In a spring-applied brake, this plate presses on the friction disc, and a ring magnet pulls it off.

- Magnet: coil groove from 56 to 76 mm in diameter; pull 400 N with a flux of 1.06 mWb. Working gap 0.3 mm.
- Disc: linings from 55 to 77 mm in diameter, on the other side.
- Six springs push on a 37 mm circle, 370 N in all.
- Guides: three standing 8 mm spacers on a 90 mm circle at 90°, 210° and 330°. They take this plate's half of the 8 N m.
- Hand release: bolts at x = ±47 mm, with 8 mm washers that pull from the disc's side and 6 mm springs that must pass the plate.
- In the middle turns a hub, 22 mm across. Outside is a rubber band of 102 mm bore.
- Dry, dusty. 300 a year.

The plate is part of the magnetic circuit, so it is mild steel, which carries flux well and keeps little magnetism when the current stops.

Flux sets the thickness. At the coil's inner edge it crosses π × 56 × 5 = 880 mm², which makes 1.2 T. A 3.5 mm plate would reach 1.7 T and begin to saturate.

The outline is cut by laser from plate: 101 mm outside, 0.5 mm clear of the band, and 26 mm inside, 2 mm clear of the hub. Two open notches, 6.5 mm wide, let the release springs through, while the 8 mm washers still catch both edges.

The three guide holes are 8.15 mm, so the plate slides freely on the spacers. Each takes only 4 N m / 0.045 / 3 = 30 N. They leave 1.4 mm of metal at the rim and are drilled in a jig. Both faces are ground last, since flatness counts in a 0.3 mm gap.

The part in CadQuery (millimetres):

```python
"""Armature."""

import math
import cadquery as cq

BRAKE_PCD = 90
ARMATURE_D = 101
ARMATURE_BORE = 26
ARMATURE_T = 5
BRAKE_SPACER_D, BRAKE_SPACER_PLAY = 8, 0.15
RELEASE_X = 47
RELEASE_NOTCH = 6.5


def polar(r, angle):
    return (r * math.cos(math.radians(angle)), r * math.sin(math.radians(angle)))


def circle_of(pcd, count, start=0):
    return [polar(pcd / 2, start + 360 * k / count) for k in range(count)]


BRAKE_HOLES = circle_of(BRAKE_PCD, 3, 90)
RELEASE_HOLES = [(-RELEASE_X, 0), (RELEASE_X, 0)]

# notches for the release bolts and their springs
notches = (
    cq.Workplane("XY")
    .pushPoints([(1.5 * x, y) for x, y in RELEASE_HOLES])
    .slot2D(RELEASE_X + RELEASE_NOTCH, RELEASE_NOTCH)
    .extrude(ARMATURE_T)
)

armature = (
    cq.Workplane("XY")
    .circle(ARMATURE_D / 2)
    .circle(ARMATURE_BORE / 2)
    .pushPoints(BRAKE_HOLES)
    .circle((BRAKE_SPACER_D + BRAKE_SPACER_PLAY) / 2)
    .extrude(ARMATURE_T)
    .cut(notches)
)

result = armature
```
